- Turns a potentiometer with a servo's output gear, 93 degrees each way. Any lost motion becomes a steering error; the torque is only the sensor's friction.
- Datum: the sensor's mounting face, z = 0.
- Sensor shaft: 2.0 mm diameter, 1.5 mm across its flat, ends at z = 3.0.
- Fixed post round it: bore 4.1 mm up to z = 3.6, then narrowing to 3.0 mm by z = 4.2 and 2.9 mm at its top, z = 8.1.
- Output gear: a slot 3.2 x 2.0 mm, open downward, from z = 8.5 to 10.5. At mid-travel its long side is square to the flat of the sensor's shaft. The gear is lowered onto this part.
- Must not rub on the sensor's face or the post.
- -10 to 50 °C, some grease. 20,000 a year.

Both ends must grip without play, yet go together by hand, so the part has to be springy. Acetal does that, and slides well if it touches the post. It is moulded.

At the bottom is a D-shaped socket, 0.04 mm tight on the shaft. A small rib opposite the flat crushes by 0.08 mm and takes up what moulding scatter leaves.

At the top is a blade 2.1 mm thick for the 2.0 mm slot. A slit 0.5 mm wide and 3.2 mm deep lets its halves close, and they then press on both sides of the slot. Chamfers lead it in.

The outside follows the post: 3.8 mm round the socket, then a 2.6 mm stem. The part is 10 mm long and sits 0.3 mm above the sensor's face, so the blade enters the slot by 1.8 mm and stays 0.2 mm short of its end. A flat down one side of the socket keeps the gate's mark clear of the post.

The part in CadQuery (millimetres):

```python
"""Sensor coupling. Here z = 0 is its lower end, 0.3 mm above the sensor's face."""

import math
import cadquery as cq

PIN_DRAFT = 0.6
SMALL_LEAD_IN = 0.2
PLASTIC_GRIP = 0.04
BLADE_T = 2.0
BLADE_GRIP = 0.1
SENSOR_SHAFT_D, SENSOR_SHAFT_L, SENSOR_FLAT = 2.0, 3.0, 1.5
COUPLING_D, COUPLING_LIFT, COUPLING_L, BLADE_H, GATE_SINK = 3.8, 0.3, 7.9, 2.1, 0.35
SOCKET_H, STEM_D = 3.0, 2.6
SLIT_W, SLIT_H, CRUSH_D, CRUSH_GRIP = 0.5, 3.2, 0.6, 0.08  # sprung blade and crush rib, which leave the sensor no play
UP = (True, True, False)


def level(z):
    return cq.Workplane("XY", origin=(0, 0, z))


def stepped_pin(foot_d, foot_h, stem_d, height):
    """A drafted foot that narrows at 45 degrees to a drafted stem."""
    lean, neck = math.tan(math.radians(PIN_DRAFT)), foot_h + (foot_d - stem_d) / 2
    return (
        cq.Workplane("XZ")
        .polyline([
            (0, 0),
            (foot_d / 2, 0),
            (foot_d / 2 - lean * foot_h, foot_h),
            (stem_d / 2, neck),
            (stem_d / 2 - lean * (height - neck), height),
            (0, height),
        ])
        .close()
        .revolve(360, (0, 0, 0), (0, 1, 0))
    )


def flatted_shaft(length, less=0.0):
    flat_x = SENSOR_FLAT - SENSOR_SHAFT_D / 2 - less / 2
    beyond_flat = level(0).center(flat_x + SENSOR_SHAFT_D / 2, 0).rect(SENSOR_SHAFT_D, 2 * SENSOR_SHAFT_D).extrude(length)
    return level(0).circle((SENSOR_SHAFT_D - less) / 2).extrude(length).cut(beyond_flat)


coupling = stepped_pin(COUPLING_D, SOCKET_H, STEM_D, COUPLING_L + BLADE_H)

# flats of the blade
flats = (
    level(COUPLING_L)
    .rarray(1, COUPLING_D + BLADE_T + BLADE_GRIP, 1, 2)
    .rect(COUPLING_D, COUPLING_D)
    .extrude(BLADE_H)
)
coupling = coupling.cut(flats).faces(">Z").edges("|X").chamfer(SMALL_LEAD_IN)
coupling = coupling.cut(level(COUPLING_L + BLADE_H - SLIT_H).box(COUPLING_D, SLIT_W, SLIT_H, centered=UP))

# hole for the sensor's shaft
socket_depth = SENSOR_SHAFT_L - COUPLING_LIFT
crush_rib = (
    level(0)
    .center(CRUSH_GRIP - (SENSOR_SHAFT_D + CRUSH_D) / 2, 0)
    .circle(CRUSH_D / 2)
    .extrude(socket_depth)
)
coupling = coupling.cut(flatted_shaft(socket_depth, PLASTIC_GRIP).cut(crush_rib))

# flat for the gate's mark
coupling = coupling.cut(
    level(0).center(COUPLING_D / 2, 0).box(2 * GATE_SINK, COUPLING_D, COUPLING_L + BLADE_H, centered=UP)
)

result = coupling
```
